Please design the hand lever that turns the locking cam of a quick-change spray gun.

- The cam is a 12.94 mm shaft of 420 stainless, hardened after the lever is on it. Datum: its axis and front end.
- The cam has a radial mortise centred 2.9 mm behind the front end, 4.5 mm along the axis and 3.1 mm across, corners R1, with its floor 1 mm from the axis.
- The manifold's face is 6 mm behind the cam's front end; the space in front is free.
- The lever swings 160° and may reach 27 mm from the axis.
- Locking takes up to 0.98 N m. The thumb should feel less than 60 N, but someone will lean on it with 100 N.

It gets wet with paint thinner. We need 1,500 a year.

The effort sets the reach. A thumb pad centred 18.9 mm from the axis needs 980 / 18.9 = 52 N. The pad is 11.6 mm high, ends at 24.7 mm and reaches 9.4 mm in front of the cam's end, where there is room for a thumb. The 4.4 mm wide arm stays 0.9 mm clear of the manifold.

I laser-cut it from 3 mm 420 stainless sheet, so it can be brazed into the cam and hardened with it. The tang is 2.5 mm wide, the flat length between the mortise's R1 corners, and its foot stands on the mortise floor. That sets the reach without a fixture, and 0.1 mm of total play across the thickness leaves room for braze.

The tang is the weakest section. At 100 N it bends with 100 × 12.4 / 3.75 mm³ = 330 MPa, and the forward pad adds twist, for about 435 MPa combined. Hardened 420 carries that.

The model, in CadQuery:

```python
"""Lever."""

import cadquery as cq

CAM_X = 28.3
CAM_D = 13
LEVER_T = 3
LEVER_REACH = 24.7
PAD_R = 5.8
PAD_X = 24.7
TANG_W = 2.5
TANG_FOOT = 1
JOURNAL_D = CAM_D - 0.06
LEVER_FRONT, LEVER_BACK = 0.7, 5.1
TANG_X = (LEVER_FRONT + LEVER_BACK) / 2
PAD_MID = PAD_X - CAM_X
WAIST_R, HEEL_R, PAD_Y = LEVER_FRONT - PAD_MID, LEVER_BACK - PAD_MID, LEVER_REACH - 2 * PAD_R

lever = (
    cq.Workplane("XY")
    .moveTo(LEVER_FRONT, JOURNAL_D / 2)
    .lineTo(LEVER_FRONT, PAD_Y - WAIST_R)
    .tangentArcPoint((PAD_MID, PAD_Y), relative=False)
    .threePointArc((PAD_MID - PAD_R, PAD_Y + PAD_R), (PAD_MID, LEVER_REACH))
    .tangentArcPoint((LEVER_BACK, LEVER_REACH - HEEL_R), relative=False)
    .lineTo(LEVER_BACK, JOURNAL_D / 2)
    # tang
    .lineTo(TANG_X + TANG_W / 2, JOURNAL_D / 2)
    .lineTo(TANG_X + TANG_W / 2, TANG_FOOT)
    .lineTo(TANG_X - TANG_W / 2, TANG_FOOT)
    .lineTo(TANG_X - TANG_W / 2, JOURNAL_D / 2)
    .close()
    .extrude(LEVER_T / 2, both=True)
)

result = lever
```
